Inner trim for a van's right front door.

- Datum: road under the front axle; x rearward, z up.
- It must close a service opening in the door's steel inner panel: x 620–1,380, z 660–1,170.
- It lies against that panel's cabin face, which follows the gentle curve of the body side. A crease crosses its top front corner, from about x 590, z 1,174 to x 840, z 1,200, and bends it there by up to about 35°.
- The face is flat enough to rest on only as far as x 1,395 at the rear. The inside release handle above reaches down to z 1,208.
- Six 3.8 mm pilot holes for 4.8 mm tapping screws: x 640, 980 and 1,320, each at z 645 and z 1,185.
- Mechanics take it off to reach the latch and cables, so it must survive repeated removal.
- Passengers' knees and bags, cleaning agents, -30 to 60 °C.
- Output: 2,000 a year.

This is a large, shallow, evenly thin cover with no ribs or clips. A 2 mm ABS sheet formed over a single mould suits that at 2,000 a year, and ABS stays tough when it is knocked in the cold.

The card runs from x 590 to 1,392 and from z 630 to 1,200. It laps the opening by 30 mm in front, above and below. At the rear only 12 mm is possible before the panel's face ends. The top edge stays 8 mm below the release handle.

The mould has the curve and the crease of the door panel, so at room temperature the card lies flat on it without being forced and the edges do not lift. After forming, the outline, one 5.5 mm hole and five slots are trimmed. Over the 680 mm between the outer screws, ABS grows about 2.2 mm more than the steel from 20 to 60 °C, and shrinks about 2.7 mm more from 20 to -30 °C. Six round holes of 5.5 mm would be only 0.7 mm larger than the screws, and the card could bow by about 10 mm between them in the heat. So only the upper middle hole is round. The others are slots, 5.5 mm wide and 11 mm long, that point to it. The farthest screws are 638 mm from it; there the card moves by up to 2.5 mm, and a slot leaves 3.1 mm each way. The upper middle screw is tightened, and the others only until their heads touch, so that the card can slide. At 20 °C, about 1 mm of slot shows at each end of their 9.1 mm heads. The screws hold in the steel, so removing the card does not wear it.

CAD program (build123d, mm):

```python
"""Right door card."""

import math
from functools import cache, partial
from types import SimpleNamespace
from build123d import *

Y = Vector(0, 1, 0)
Z = Vector(0, 0, 1)


def sin(degrees):
    return math.sin(math.radians(degrees))


def cos(degrees):
    return math.cos(math.radians(degrees))


def grid(xs, ys):
    return [(x, y) for y in ys for x in xs]


def winding(points):
    return math.copysign(1, sum(p[0] * q[1] - p[1] * q[0] for p, q in zip(points, points[1:] + points[:1])))


def profile(points, radius=0):
    """A face in XY. A corner is (x, y) or (x, y, its radius); (x, y, "arc") is the middle of an arc between its neighbours."""
    nodes, points = [], points if winding(points) > 0 else points[::-1]
    for k, p in enumerate(points):
        before, after, r = points[k - 1], points[(k + 1) % len(points)], p[2] if len(p) > 2 else radius
        here = Vector(*p[:2])
        a, b = (Vector(*before[:2]) - here).normalized(), (Vector(*after[:2]) - here).normalized()
        half = a.get_angle(b) / 2
        if r == "arc" or not r or half > 89.9 or "arc" in (before[-1], after[-1]):
            nodes.append((here, r == "arc"))
        else:
            leg = r * cos(half) / sin(half)
            nodes += [(here + a * leg, False), (here + (a + b).normalized() * (r / sin(half) - r), True), (here + b * leg, False)]
    edges = []
    for k, (p, middle) in enumerate(nodes):
        q, next_middle = nodes[(k + 1) % len(nodes)]
        if middle:
            o = nodes[k - 1][0]
            edges.append(Edge.make_three_point_arc(o, p, q) if (p - o).cross(q - o).length > 0.01 * (q - o).length else Edge.make_line(o, q))
        elif not next_middle and (q - p).length > 1e-6:
            edges.append(Edge.make_line(p, q))
    return Face(Wire(edges))


def oblong(x0, x1, y0, y1, radius=0):
    return [(x0, y0, radius), (x1, y0, radius), (x1, y1, radius), (x0, y1, radius)]


def prism(outline, plane, low, high, radius=0):
    return Solid.extrude(plane.offset(low) * profile(outline, radius), plane.z_dir * (high - low))


def aim(origin, z_dir, x_dir=None):
    return Plane(Vector(origin), x_dir=x_dir, z_dir=Vector(z_dir)).location


def hand(point, side):
    """A point or direction of the right side, on either side."""
    x, y, z = point
    return Vector(x, side * y, z)


def left(part):
    with BuildPart() as other:
        add(part.mirror(Plane.XZ), clean=False)
    return other.part


SKIN = 0.8
BOND = 0.04
SIDE_FOOT, SIDE_LEAN, SIDE_ARCS = (950, 250), -8, [(3600, 0), (2600, 9.5), (9400, 13.5), (135, 90)]
B_SEAM = 1440


def side_point(lean, depth=0):
    (y, z), start = SIDE_FOOT, SIDE_LEAN
    for radius, end in SIDE_ARCS:
        stop = min(lean, end)
        y, z, start = y + radius * (cos(stop) - cos(start)), z + radius * (sin(stop) - sin(start)), stop
    return y - depth * cos(lean), z - depth * sin(lean)


def side_lean(z, depth=0):
    """The lean of the side where it is this high."""
    low, high = SIDE_LEAN, 90
    for _ in range(50):
        middle = (low + high) / 2
        low, high = (middle, high) if side_point(middle, depth)[1] < z else (low, middle)
    return low


ROOF = side_point(90)[1]
WATERLINES = [
    (150, 0, -868, 135, 150, 908, 934, 932),
    (260, 0, -872, 135, 150, 918, 953, 953),
    (400, 0, -874, 135, 150, 926, 970, 970),
    (600, 0, -876, 135, 150, 932, 984, 984),
    (760, 0, -876, 135, 150, 934, 986, 986),
    (835, 10, -858, 130, 155, 932, 984, 984),
    (900, 60, -800, 120, 170, 924, 977, 977),
    (980, 130, -706, 108, 190, 908, 960, 961),
    (1040, 190, -626, 98, 205, 884, 938, 941),
    (1062, 205, -590, 85, 210, 858, 920, 934),
    (1080, 205, -566, 75, 215, 836, 900, 931),
    (1140, 200, -562, 75, 220, 832, 892, 921),
    (1200, 195, -548, 75, 225, 826, 884, 911),
    (1240, 190, -508, 90, 225, 820, 877, 904),
    (1275, 185, -430, 135, 200, 815, 871, 899),
    (1305, 170, -345, 190, 140, 812, 866, 896),
    (1400, 130, -215, 185, 120, 803, 853, 885),
    (1600, 60, 48, 165, 110, 782, 824, 858),
    (1800, 5, 326, 135, 105, 756, 790, 826),
    (1862, 0, 420, 125, 105, 744, 772, 809),
    (1900, 0, 485, 118, 105, 716, 742, 775),
    (ROOF, 0, 570, 105, 105, 670, 706, 722),
    (ROOF, 0, 700, 80, 105, 630, 662, 668),
    (ROOF, 0, 840, 50, 105, 590, 614, 618)]
CAB_END, CAB_COLUMNS, CAB_ROWS = B_SEAM + 20, 9, len(WATERLINES) - 2
SHOULDER, BROW = [0, 0, 0, 0, 0, 16, 16, 16, 0, 0], [0, 0, 0, 0, 0, 14, 28, 0, 0, 0]


def spline(points, t):
    """A cubic B-spline that ends on its first and last point."""
    k = min(max(int(t), 0), len(points) - 2)
    f, b, c = t - k, points[k], points[k + 1]
    a = points[k - 1] if k else [2 * p - q for p, q in zip(b, c)]
    d = points[k + 2] if k < len(points) - 2 else [2 * q - p for p, q in zip(b, c)]
    w = ((1 - f) ** 3, 3 * f ** 3 - 6 * f * f + 4, -3 * f ** 3 + 3 * f * f + 3 * f + 1, f ** 3)
    return [(w[0] * p + w[1] * q + w[2] * r + w[3] * s) / 6 for p, q, r, s in zip(a, b, c, d)]


@cache
def waterline(v):
    z, rise, nose, sweep, corner, front, door, side = spline(WATERLINES, v)
    turn = nose + sweep
    start = turn + corner
    span = CAB_END - start
    plan = [(nose + 0.1 * sweep, -0.3 * front), (nose - 0.05 * sweep, 0), (nose + 0.1 * sweep, 0.3 * front), (nose + 0.42 * sweep, 0.6 * front), (nose + 0.8 * sweep, front - corner), (turn + 0.1 * corner, front - 0.15 * corner),
            (start, front + 0.15 * (door - front)), (start + 0.15 * span, front + 0.65 * (door - front)), (start + 0.4 * span, door), (start + 0.7 * span, (door + 5 * side) / 6), (CAB_END, side)]
    return [(x, y, z + rise * max((x - turn) / (CAB_END - turn), 0)) for x, y in plan]


@cache
def cab_frame(u, v):
    """Point and outward normal: u runs from the middle of the nose to the rear (negative on the left), v up through the waterlines."""
    def point(u, v):
        x, y, z = spline(waterline(v), abs(u) + 1)
        return Vector(x, math.copysign(y, u), z)
    return point(u, v), (point(u, v + 0.001) - point(u, v - 0.001)).cross(point(u + 0.001, v) - point(u - 0.001, v)).normalized()


def creases(u, v):
    """The shoulder's edge lies on waterline 9, the brow's on 12."""
    shoulder = max(v - 7, 0) ** 2 / 4 if v < 9 else max(10 - v, 0)
    brow = max(v - 10, 0) ** 2 / 4 if v < 12 else max(1 - (v - 12) ** 2 / 9, 0)
    return math.copysign(spline(list(zip(SHOULDER)), abs(u))[0] * shoulder + spline(list(zip(BROW)), abs(u))[0] * brow, u)


def cab_point(u, v, depth=0, sink=0):
    point, normal = cab_frame(u, v)
    return point - normal * depth + Y * (creases(u, v) - sink)


def poles(a, b, c, d):
    """Of the cubic through four evenly spaced points."""
    return [a, (b * 18 - a * 5 - c * 9 + d * 2) / 6, (c * 18 - d * 5 - b * 9 + a * 2) / 6, d]


def cab_edge(start, end, depth, sink=0):
    return poles(*(cab_point(start[0] + (end[0] - start[0]) * k / 3, start[1] + (end[1] - start[1]) * k / 3, depth, sink) for k in range(4)))


def cab_tiles(patch, depth, sink=0):
    u0, u1, v0, v1 = patch
    return [Face.make_bezier_surface([poles(*column) for column in zip(*(cab_edge((u, v + k / 3), (u + 1, v + k / 3), depth, sink) for k in range(4)))]) for u in range(u0, u1) for v in range(v0, v1)]


def cab_rim(patch):
    """The four sides of a patch (bottom, rear or right, top, front or left), each as its steps."""
    u0, u1, v0, v1 = patch
    return [[((u, v0), (u + 1, v0)) for u in range(u0, u1)], [((u1, v), (u1, v + 1)) for v in range(v0, v1)], [((u + 1, v1), (u, v1)) for u in range(u1 - 1, u0 - 1, -1)], [((u0, v + 1), (u0, v)) for v in range(v1 - 1, v0 - 1, -1)]]


def cab_lid(steps, depth):
    edges = [Edge.make_bezier(*cab_edge(*step, depth)) for step in steps]
    return Face(Wire([*edges, Edge.make_line(edges[-1] @ 1, edges[0] @ 0)]))


def cab_slab(patch, outer, inner, sink=0):
    """A patch (first and last u, first and last v) between two depths; one that runs all round the top takes the flat roof with it."""
    sides, faces = cab_rim(patch), cab_tiles(patch, outer) + cab_tiles(patch, inner, sink)
    if patch[:2] == (-CAB_COLUMNS, CAB_COLUMNS) and patch[3] == CAB_ROWS:
        top = sides.pop(2)
        faces += [cab_lid(top, outer), cab_lid(top, inner), Face.make_bezier_surface([[cab_point(u, CAB_ROWS, d) for u in patch[:2]] for d in (outer, inner)])]
    return Solid(Shell(faces + [Face.make_bezier_surface([cab_edge(*step, outer), cab_edge(*step, inner, sink)]) for side in sides for step in side]))


@cache
def cab_find(depth, **known):
    """The point and normal at this depth that has two given coordinates (x=, y=, z=)."""
    miss = lambda u, v: [tuple(cab_point(u, v, depth))["xyz".index(name)] - value for name, value in known.items()]
    u, v = min(grid([k / 2 for k in range(1, 2 * CAB_COLUMNS)], [k / 2 for k in range(1, 2 * CAB_ROWS)]), key=lambda p: math.hypot(*miss(*p)))
    for _ in range(8):
        (e, f), (a, c), (b, d) = miss(u, v), miss(u + 0.001, v), miss(u, v + 0.001)
        a, b, c, d = a - e, b - e, c - f, d - f
        u, v = u - 0.001 * (e * d - f * b) / (a * d - b * c), v - 0.001 * (a * f - c * e) / (a * d - b * c)
    near = lambda du, dv: cab_point(u + du, v + dv) - cab_point(u - du, v - dv)
    return cab_point(u, v, depth), near(0, 0.001).cross(near(0.001, 0)).normalized()


def on_side(x, z, depth=0, sink=0, side=1):
    """A place on the side, or under it: Z out of the skin."""
    if x < B_SEAM:
        point, normal = cab_find(0, x=x, z=z)
    else:
        lean = side_lean(z)
        point, normal = Vector(x, *side_point(lean)), Vector(0, cos(lean), sin(lean))
    return aim(hand(point - normal * depth - Y * sink, side), hand(normal, side), hand(normal.cross(Z), side))


def side_view(outline, inboard=300):
    """What an outline in (x, z) covers on the right side."""
    return prism(outline, Plane.XZ, -1200, -inboard)


def panel(skin, trims, top=0, gauge=SKIN, dents=(), windows=(), holes=(), side=1):
    """A pressing or moulding: the skin from top, one gauge thick, trimmed. Dents and windows are seen from the side; holes are (place, diameter)."""
    return SimpleNamespace(skin=skin, trims=trims, top=top, gauge=gauge, dents=dents, windows=windows, holes=holes, side=side)


def hollows(form, by=0, start=-5):
    """The rooms of a panel's dents, widened."""
    return [form.skin(form.top + start, form.top + by, sink) & walls(by) for walls, sink in form.dents]


def pin(at, diameter, low, high):
    return at * Solid.make_cylinder(diameter / 2, high - low, Plane.XY.offset(low))


def shaped(form, *features):
    with BuildPart() as part:
        add(form.skin(form.top, form.top + form.gauge), clean=False)
        for floor in hollows(form, form.gauge, form.gauge / 2):
            add(floor, clean=False)
        for room in hollows(form):
            add(room, mode=Mode.SUBTRACT, clean=False)
        for trim in form.trims:
            add(trim, mode=Mode.INTERSECT, clean=False)
        if features:
            add(list(features), clean=False)
        if form.windows or form.holes:
            add([*map(side_view, form.windows), *(pin(at, d, -6, 6) for at, d in form.holes)], mode=Mode.SUBTRACT, clean=False)
    return part.part if form.side > 0 else left(part.part)


def cab(*patch):
    return partial(cab_slab, patch)


TAPPING_HOLE = 5.5
DOOR_SINK = 50
INNER_TOP = SKIN + BOND
INNER = 1.5  # the inner panels carry hinges and latches
INNER_FACE = INNER_TOP + INNER + BOND
DOOR_CARD_SCREWS = grid((640, 980, 1320), (645, 1185))
CARD_FIXED, CARD_SLOT = (980, 1185), 11  # the screw that holds the card in place, and the length of the slots at the others
CARD = 2


def sunk(skin):
    return lambda outer, inner=None, sink=0: Pos(0, -DOOR_SINK, 0) * skin(outer, inner, sink)


def card_places(screws):
    """On a card's face, Z into the cabin."""
    return [on_side(x, z, INNER_FACE + CARD, DOOR_SINK) * Rot(180, 0, 0) for x, z in screws]


def door_card_form(side):
    """Covers the service hatch."""
    return panel(sunk(cab(6, 9, 2, 12)), [side_view(oblong(590, 1392, 630, 1200))], INNER_FACE, CARD, holes=[(at, TAPPING_HOLE) for at in card_places([CARD_FIXED])], side=side)


def card_slot(at, fixed):
    """Points to the fixed screw, from which the card grows and to which it shrinks."""
    out, half = at.z_axis.direction, TAPPING_HOLE / 2
    along = out.cross(fixed.position - at.position).cross(out)
    return aim(at.position, out, along) * prism(oblong(-CARD_SLOT / 2, CARD_SLOT / 2, -half, half, half), Plane.XY, -6, 6)


@cache
def make_right_door_card():
    fixed, *others = card_places([CARD_FIXED, *(p for p in DOOR_CARD_SCREWS if p != CARD_FIXED)])
    with BuildPart() as part:
        add(shaped(door_card_form(1)), clean=False)
        add([card_slot(at, fixed) for at in others], mode=Mode.SUBTRACT, clean=False)
    return part.part


result = make_right_door_card()
```
